This part joins an electric motor to a reducer, with two chain sprockets between them, in a trailer dolly's drive. It must keep them in line by itself, as the welded frame around is not accurate. Distances run inboard from the face of an 8 mm carrier plate, in mm.

- Reducer: a 100 mm pilot stands 7 through the plate. Three M10 screws come through on a 118 circle, at 0°, 110° and 250° from the top.
- Motor: face at 96, pilot 60 across, four M6 threads on a 75 circle, body 90 across.
- A 6205 bearing (52 × 15) at 74 to 89 supports the reducer's shaft, with up to 4.9 kN radially. It must float endways.
- Chains, 92 across over the sprockets, run at 25 and 53. One leads to an axle 228 ahead and 78 below, the other to one 228 behind and 78 below.
- The unit slides up and down in a frame notch 137 wide, at 105 to 110. An M10 bolt at 73 jacks it up from below, and bears on this part.
- Needed: 600 a year.

Alignment asks for all seats on one axis, so one piece carries them, turned from a 6061-T6 slug and then milled. It is 136 across and 115 long.

A web 22 thick holds the motor's 60 mm recess on one side and the bearing's seat on the other. The seat is 52.02 wide, so the outer ring slides, with 0.5 mm of room behind it. A skirt round the motor reaches through the frame's notch and guides the unit with 0.5 mm each side. The full ring runs on to 68, so that the jacking bolt, at 68 to 78, bears wholly on it.

Towards the reducer, the 100 mm bore takes its pilot and clears the chains. Here the wall is milled away to three legs, 36 wide and 18 thick. Two of them stand inside the chain loops, between upper and lower runs, and the third is on top, so both chains leave freely.

The bearing's 4.9 kN puts 1.6 kN on each leg. Over 68 mm, held at both ends, that is 56 N m, or about 30 MPa. The M10 threads are 26 deep.

The part in CadQuery (millimetres):

```python
"""Motor mount. One piece pilots motor, bearing and reducer, so that they stay in line whatever the frame does. The chains leave between its legs.

z = 0 is the motor's end, 115 inboard of the carrier plate's face, and z runs toward that plate; x points up.
Names that end in _X are distances from the dolly's middle, where the carrier plate's face lies at 447.
"""

import math
import cadquery as cq

PLATE = 5
INNER_X, OUTER_X = 337, 442  # inboard faces of the side plates
UNIT_X = (INNER_X + PLATE, OUTER_X + PLATE)
REDUCER_D = 100
REDUCER_PCD = 118
MOTOR_X = 351
MOTOR_PILOT = 60
MOTOR_PCD = 75
MOUNT_X, MOUNT_D, MOUNT_RING, MOUNT_POCKET, MOUNT_BORE, MOUNT_RECESS = 332, 136, 47, 92, 44, 3
MOUNT_LENGTH = UNIT_X[1] - MOUNT_X
LEG_W, LEG_TURNS, LEG_THREAD_L, LEG_DRILL_L = 36, (0, 110, 250), 26, 32  # from the top
BEARING_X = 358
BEARING_D = 52
BEARING_W = 15
BEARING_SEAT = BEARING_D + 0.02
BEARING_FLOAT = 0.5  # behind the outer ring, so that the reducer seats on its flange alone
MOUNT_FLOOR_X = BEARING_X + BEARING_W
CLEAR = {3: 3.4, 4: 4.5, 5: 5.5, 6: 6.6, 8: 9, 10: 11, 12: 13.5, 14: 15.5}
PITCH = {3: 0.5, 4: 0.7, 5: 0.8, 6: 1, 8: 1.25, 10: 1.5, 12: 1.75, 14: 2, 16: 2}


def polar(r, angle, centre=(0, 0)):
    return centre[0] + r * math.cos(math.radians(angle)), centre[1] + r * math.sin(math.radians(angle))


def four(pcd, centre=(0, 0), turn=45):
    return [polar(pcd / 2, turn + 90 * k, centre) for k in range(4)]


LEG_HOLES = [polar(REDUCER_PCD / 2, turn) for turn in LEG_TURNS]

face, seat, floor = (x - MOUNT_X for x in (MOTOR_X, BEARING_X - BEARING_FLOAT, MOUNT_FLOOR_X))
core = 10 - PITCH[10]

# half section as (radius, z), with 1 mm chamfers at both ends, the motor's recess and the bearing's seat
section = [
    (MOUNT_D / 2, 1), (MOUNT_D / 2 - 1, 0),
    (MOUNT_POCKET / 2 + 1, 0), (MOUNT_POCKET / 2, 1),
    (MOUNT_POCKET / 2, face),
    (MOTOR_PILOT / 2 + 1, face), (MOTOR_PILOT / 2, face + 1),
    (MOTOR_PILOT / 2, face + MOUNT_RECESS),
    (MOUNT_BORE / 2, face + MOUNT_RECESS),
    (MOUNT_BORE / 2, seat),
    (BEARING_SEAT / 2, seat),
    (BEARING_SEAT / 2, floor - 1), (BEARING_SEAT / 2 + 1, floor),
    (REDUCER_D / 2, floor),
    (REDUCER_D / 2, MOUNT_LENGTH - 1), (REDUCER_D / 2 + 1, MOUNT_LENGTH),
    (MOUNT_D / 2 - 1, MOUNT_LENGTH), (MOUNT_D / 2, MOUNT_LENGTH - 1),
]
mount = cq.Workplane("XZ").polyline(section).close().revolve(360, (0, 0), (0, 1))

# the gaps between the legs
gaps = cq.Workplane("XY", origin=(0, 0, MOUNT_RING)).circle(MOUNT_D).extrude(MOUNT_LENGTH)
for turn in LEG_TURNS:
    leg = (
        cq.Workplane("XY", origin=(0, 0, MOUNT_RING))
        .box(MOUNT_D, LEG_W, MOUNT_LENGTH, centered=(False, True, False))
        .rotate((0, 0, 0), (0, 0, 1), turn)
    )
    gaps = gaps.cut(leg)
mount = mount.cut(gaps)

# the motor's screws
mount = (
    mount.copyWorkplane(cq.Workplane("XY", origin=(0, 0, floor)))
    .pushPoints(four(MOTOR_PCD))
    .hole(CLEAR[6], floor - face)
)

# M10
top = cq.Workplane("XY", origin=(0, 0, MOUNT_LENGTH))
mount = mount.copyWorkplane(top).pushPoints(LEG_HOLES).hole(10, LEG_THREAD_L)
mount = mount.copyWorkplane(top).pushPoints(LEG_HOLES).hole(core, LEG_DRILL_L)

result = mount
```
